A small three-way air valve is to be replaceable as a unit; this is its body. Heights are from the underside of the aluminium block that it enters.

- Block: 8.5 mm bore upward; supply, 6.2 bar, enters near +10; a 1.5 mm outlet drilling at +2.3.
- Seals to the block: two O-rings, 7 × 1.
- Poppet above, with a 7.2 mm rubber disc that shuts at +9.
- Hollow valve stem with a 5.6 mm foot and its own O-ring; it slides 0.8 mm, the foot between +1.5 and +5.
- Toggle: 2.8 thick, on a 1.5 × 10 pin at -1.1, head radius 3.5, swinging 30° each way. At each end a flat heel comes level with the pin and needs a stop. A thumb gives 30 N, 26 from the pin.
- Retaining plate: 7.6 hole, recess 2.2 deep, with a ridge 1 high from 4.4 behind the axis.
- Exhaust leaves past the toggle. 400 yearly.

One turned piece of 303 stainless holds seat, stem bore, pivot and stops, so their positions do not depend on the block. Seat, bore and grooves come from one chucking.

The inlet seat is a lip 0.3 mm wide, 6.1 mm inside, for the rubber disc to close on. The stem slides in a 5.7 mm bore. Two 1 mm ports at +4.8 lead to a 7.4 mm neck. The ring of space round it feeds the outlet drilling whichever way the ports face. An O-ring groove lies above and below.

A 10.2 mm collar, 2.2 mm high, sits in the plate's recess, and a flat at its back meets the ridge, so the sleeve cannot turn.

The toggle swings in a 3 mm slot whose roof is level with the pin. The heels land there on about 2 mm². A thumb's 30 N × 26 / 3.2 = 240 N presses at 120 MPa. The same slot lets the exhaust out.

The model, in OpenSCAD:

```openscad
// Valve sleeve.

$fn = 96;

VALVE_BOSS_LOW = 71;
PLATE_HOLE = 7.6;
COLLAR_D = 10.2;
COLLAR_H = 2.2;
NOSE_TIP_D = 5.2;
NOSE_H = 1.7;
TOGGLE_SLOT_W = 3;
KEY_Y = 4.3;
KEY_H = 1;
POCKET_L = 5.8;  // room for the toggle's head in the sleeve
POCKET_R = 1;
TOGGLE_Z = 69.9;
TOGGLE_PIN_D = 1.5;
VALVE_BORE = 8.5;
SLEEVE_BORE = 5.7;
SLEEVE_FLOOR = 71;
SLEEVE_SLOT_TOP = TOGGLE_Z;
SEAT_Z = 80;
SEAT_BORE = 6.1;
SEAT_D = 6.7;
SLEEVE_GROOVE_D = 7;
SLEEVE_GROOVES = [0, 6];
SLEEVE_NECK_D = 7.4;
SLEEVE_LAND = 0.5;
RING_GROOVE_W = 1.3;
SLEEVE_PORT_D = 1;
SLEEVE_PORT_Z = 75.8;
RUN = 0.05;
SLIP = 0.1;

// From the nose up, with z = 0 on top of the collar: nose, collar, seal groove,
// the neck that feeds the outlet, seal groove, and the lip of the inlet seat.
function sleeve_outline() =
    let (
        land = (VALVE_BORE - RUN) / 2,
        groove = SLEEVE_GROOVE_D / 2,
        neck = SLEEVE_NECK_D / 2,
        a = SLEEVE_GROOVES[0],
        b = a + RING_GROOVE_W,
        c = SLEEVE_GROOVES[1],
        d = c + RING_GROOVE_W
    )
    [
        [NOSE_TIP_D / 2, -COLLAR_H - NOSE_H],
        [(PLATE_HOLE - SLIP) / 2, -COLLAR_H],
        [COLLAR_D / 2, -COLLAR_H],
        [COLLAR_D / 2, a],
        [groove, a],
        [groove, b],
        [land, b],
        [land, b + SLEEVE_LAND],
        [neck, b + SLEEVE_LAND],
        [neck, c - SLEEVE_LAND],
        [land, c - SLEEVE_LAND],
        [land, c],
        [groove, c],
        [groove, d],
        [land, d],
        [land, d + SLEEVE_LAND],
        [SEAT_D / 2, SEAT_Z - VALVE_BOSS_LOW]
    ];

function sleeve_bore() =
    let (r = SLEEVE_BORE / 2, top = SEAT_Z - VALVE_BOSS_LOW)
    [
        [SEAT_BORE / 2, top],
        [r, top - 0.6],
        [r, SLEEVE_FLOOR - VALVE_BOSS_LOW]
    ];

module cross_hole(d, z) {
    translate([0, 0, z])
        rotate([0, 90, 0])
            cylinder(d = d, h = 2 * COLLAR_D, center = true);
}

module toggle_slot() {
    translate([-TOGGLE_SLOT_W / 2, -COLLAR_D, SLEEVE_SLOT_TOP - VALVE_BOSS_LOW - COLLAR_D])
        cube([TOGGLE_SLOT_W, 2 * COLLAR_D, COLLAR_D]);
}

module toggle_pocket() {
    linear_extrude(height = 2 * COLLAR_H, center = true)
        offset(r = POCKET_R)
            square([TOGGLE_SLOT_W - 2 * POCKET_R, POCKET_L - 2 * POCKET_R], center = true);
}

module key_flat() {
    translate([-COLLAR_D / 2, KEY_Y, KEY_H + SLIP - COLLAR_H - COLLAR_D])
        cube(COLLAR_D);
}

module sleeve() {
    difference() {
        rotate_extrude()
            polygon(concat(
                [[0, -COLLAR_H - NOSE_H]],
                sleeve_outline(),
                sleeve_bore(),
                [[0, SLEEVE_FLOOR - VALVE_BOSS_LOW]]
            ));
        toggle_slot();
        toggle_pocket();
        key_flat();
        cross_hole(TOGGLE_PIN_D + RUN, TOGGLE_Z - VALVE_BOSS_LOW);
        cross_hole(SLEEVE_PORT_D, SLEEVE_PORT_Z - VALVE_BOSS_LOW);
    }
}

sleeve();
```
